Two upright steel tubes form one side of a tower behind a rider's seat. They need a common foot that can be unscrewed from the pad below. Order quantity is 120 a year, half for the left side and half for the right.

From the front tube's axis:
- Front tube 30 × 30 mm; rear tube 25 × 25 mm, its axis 117.5 mm behind and 2.5 mm inboard; both are welded on
- Pad below: flat, with M8 threads 33 mm outboard, at 5 mm ahead and 40, 80 and 125 mm behind
- Cap screw heads are 13 mm across and need a key from above
- Worst load: the harness pulls the tower forward, which lifts the rear tube with 3.3 kN and presses the front one down equally
- Indoors

One flat plate under both tubes is enough: 164 × 70 × 8 mm, laser cut from mild steel, which welds readily to the tubes. It is coated after welding.

The four 9 mm holes stand in a row outboard, so every screw can be reached from above. Each is 17 mm from the nearest edge, and the front tube's face is 18 mm from the row, which leaves room for the head and the weld.

The lifting rear tube bends the plate about the screws, which all stand on one side, 35.5 mm from the tube's axis. If half the plate's length shares this, two holes leave 64 of its 82 mm, and 3300 × 35.5 / (64 × 8² / 6) gives about 172 MPa, even if the tube itself does nothing to keep the plate level. Mild steel yields at 235 MPa.

The holes are plain, without countersinks. Turned over, the same plate serves the other side of the tower.

The part in build123d (millimetres):

```python
"""Tower foot, as it lies on the left side: x ahead, y outboard, z = 0 on the pad. The front tube's axis is at x = -270, y = 180."""

from collections import namedtuple
from build123d import *

PAD_BACK = -412
PAD_FRONT = -248
PAD_W = 460
TOWER_FOOT_T = 8
TOWER_FOOT_W = 70
TOWER_SCREW_R, TOWER_SCREW_T = (-395, -350, -310, -265), 213
PITCH = {3: 0.5, 4: 0.7, 5: 0.8, 6: 1, 8: 1.25, 10: 1.5, 12: 1.75, 16: 2, 24: 3}
CLEAR = {3: 3.4, 4: 4.5, 5: 5.5, 6: 6.6, 8: 9, 10: 11, 12: 13.5, 24: 24.5}
UNDER_REAMER = 0.6  # a blind hole is drilled so much deeper than it is reamed
UP, DOWN = (0, 0, 1), (0, 0, -1)
Round = namedtuple("Round", "outside inside threads", defaults=((), ()))  # a turned outline: (diameter, z[, chamfer]), z rising
Bore = namedtuple("Bore", "at d depth along kind blind sink", defaults=(DOWN, "drill", False, ()))  # sink: (d,) a cone, (d, depth) a step


def chamfered(outline):
    """The (diameter, z) points of a turned outline, with its chamfers cut."""
    points = []
    for k, (d, z, *edge) in enumerate(outline):
        for other in (outline[k - 1], outline[k + 1]) if edge else ():
            way = Vector((other[0] - d) / 2, other[1] - z).normalized() * edge[0]
            points.append((d + 2 * way.X, z + way.Y))
        points += [] if edge else [(d, z)]
    return points


def half_section(shape):
    inside = shape.inside or [(0, z) for d, z, *_ in (shape.outside[0], shape.outside[-1]) if d]
    with BuildSketch(Plane.XZ) as sketch:
        with BuildLine():
            Polyline([(d / 2, z) for d, z in chamfered(shape.outside) + chamfered(inside)[::-1]], close=True)
        make_face()
    return sketch.sketch


def outline_of(points, radius=0, plane=Plane.XY):
    with BuildSketch(plane) as sketch:
        with BuildLine():
            Polyline(points, close=True)
        make_face()
        if radius:
            fillet(sketch.vertices(), radius)
    return sketch.sketch


def cutter(hole):
    """The room of one hole. A blind thread has three pitches of core hole under it; a "point" hole ends in the drill's cone."""
    over = 0 if hole.blind else 0.5
    points = [(hole.d, -0.5), (hole.d, hole.depth + over)]
    if len(hole.sink) == 1:
        points[:1] = [(hole.sink[0], -0.5), (hole.sink[0], 0), (hole.d, (hole.sink[0] - hole.d) / 2)]
    elif hole.sink:
        points[:1] = [(hole.sink[0], -0.5), hole.sink, (hole.d, hole.sink[1])]
    if hole.kind == "tap" and hole.blind:
        core = round(hole.d - PITCH[hole.d] + 0.001, 1)
        points += [(core, hole.depth), (core, hole.depth + 3 * PITCH[hole.d])]
    if hole.kind == "ream" and hole.blind:
        points += [(hole.d - 0.2, hole.depth), (hole.d - 0.2, hole.depth + UNDER_REAMER), (0, hole.depth + UNDER_REAMER + 0.3 * hole.d)]
    if hole.kind == "point":
        points.append((0, hole.depth + 0.3 * hole.d))
    room = Solid.revolve(half_section(Round(points)).face(), 360, Axis.Z)
    return room.moved(Plane(hole.at, z_dir=hole.along).location)


def cutters(holes):
    return [cutter(hole) for hole in holes]


def flat(sketch, thickness, holes=()):
    with BuildPart() as piece:
        extrude(sketch, thickness, dir=UP)
        if holes:
            add(cutters(holes), mode=Mode.SUBTRACT)
    return piece.part


def plain_holes(thickness, *sets):
    return [Bore((r, t, thickness), CLEAR[d], thickness) for d, points in sets for r, t in points]


corners = [(PAD_BACK, PAD_W / 2 - TOWER_FOOT_W), (PAD_FRONT, PAD_W / 2 - TOWER_FOOT_W), (PAD_FRONT, PAD_W / 2), (PAD_BACK, PAD_W / 2)]

result = flat(outline_of(corners, 3), TOWER_FOOT_T, plain_holes(TOWER_FOOT_T, (8, [(r, TOWER_SCREW_T) for r in TOWER_SCREW_R])))
```
